Two yokes of a steering joint are linked by this piece, which passes torque between two bearing axes at 90° in one plane. All distances are from its centre, along each arm.

- Four closed cups, each with a 14.2 mm race and a full ring of 2 mm needles lying from 13.2 to 18 mm. The race is measured before the cup is pressed into its yoke, which shrinks it by more than 0.01 mm.
- Play across each bearing: at most 0.013 mm.
- Each cup's base is domed, 14 mm inside radius, with its middle at 19.2 mm. It takes end thrust and must centre the piece with little friction.
- Each arm carries a rubber seal with a 9.9 mm bore. Its flat foot, 14 mm outside, rests 9 mm out; its inner edge is bevelled 0.7 mm.
- Load: 1.96 kN sideways on each bearing at 15.6 mm, reversing; three times that without fracture.
- 50,000 a year.

Needles need a hard, true surface and the roots need a tough core, so the cross is 16MnCr5: forged flat, its journals turned, then case hardened and ground.

The journal diameter follows from the race: 14.2 − 2 × 2 − 0.01 = 10.19 mm. The 0.01 mm is play before the cup is pressed in; the shrunk race then takes it up, and the needles run without play. Bending is worst at the root, 6.6 mm inboard of the load: 1,956 × 6.6/(π × 10.19³/32) = 124 MPa, or 373 MPa at three times the load. A 0.5 mm radius eases that corner and stays inside the seal's 0.7 mm bevel.

The journal ends at 18 mm with a 0.2 mm chamfer, as far out as the needles. Beyond it a crown of 8 mm radius rises to 19.2 mm and touches the 14 mm dome only in the middle. Thrust therefore acts on the axis with almost no lever for friction.

Arms 14 mm in diameter give the seals their shoulders at 9 mm. They meet in a 16 mm ball hub with 1.2 mm fillets.

CAD program (FreeCAD, mm):

```python
"""Cross."""

import math
import FreeCAD as App
import Part
from FreeCAD import Vector

CUP_MOUTH = 11.7
CUP_SHEET = 1
DOME_TOP = 8.5
RACE_D = 14.2
NEEDLE_D = 2
PLAY = 0.01
HUB_D, ARM_D, SHOULDER, HUB_FILLET = 16, 14, 9, 1.2
JOURNAL_END, JOURNAL_CHAMFER, JOURNAL_ROOT = 18, 0.2, 0.5
JOURNAL_D = RACE_D - 2 * NEEDLE_D - PLAY
CROWN_R, CROWN_TOP = 8, CUP_MOUTH + DOME_TOP - CUP_SHEET  # a crown on each journal takes the thrust in the middle of the cup's dome


def cross_of(arm):
    """A ball hub with four of these arms, along y and z."""
    cross = Part.makeSphere(HUB_D / 2).rotated(Vector(0, 0, 0), Vector(0, 1, 0), 90)
    for angle in range(0, 360, 90):
        cross = cross.fuse(arm.rotated(Vector(0, 0, 0), Vector(1, 0, 0), angle)).removeSplitter()
    ellipses = [e for e in cross.Edges if not e.Degenerated and isinstance(e.Curve, Part.Ellipse)]
    return cross.makeFillet(HUB_FILLET, ellipses)


journal = Part.makeCylinder(JOURNAL_D / 2, JOURNAL_END)
crown = Part.makeSphere(
    CROWN_R,
    Vector(0, 0, CROWN_TOP - CROWN_R),
    Vector(0, 0, 1),
    math.degrees(math.asin(1 - (CROWN_TOP - JOURNAL_END) / CROWN_R)),
    90,
    360,
)
arm = Part.makeCylinder(ARM_D / 2, SHOULDER).fuse(journal).removeSplitter()
root_edges = [
    e
    for e in arm.Edges
    if e.BoundBox.ZMin > SHOULDER - 1
    and e.BoundBox.ZMax < SHOULDER + 1
    and e.BoundBox.XMax < ARM_D / 2 - 0.5
]
arm = arm.makeFillet(JOURNAL_ROOT, root_edges)
end_edges = [e for e in arm.Edges if e.BoundBox.ZMin > JOURNAL_END - 0.1]
arm = arm.makeChamfer(JOURNAL_CHAMFER, end_edges)
arm = arm.fuse(crown).removeSplitter()

result = cross_of(arm)
Part.show(result)
```
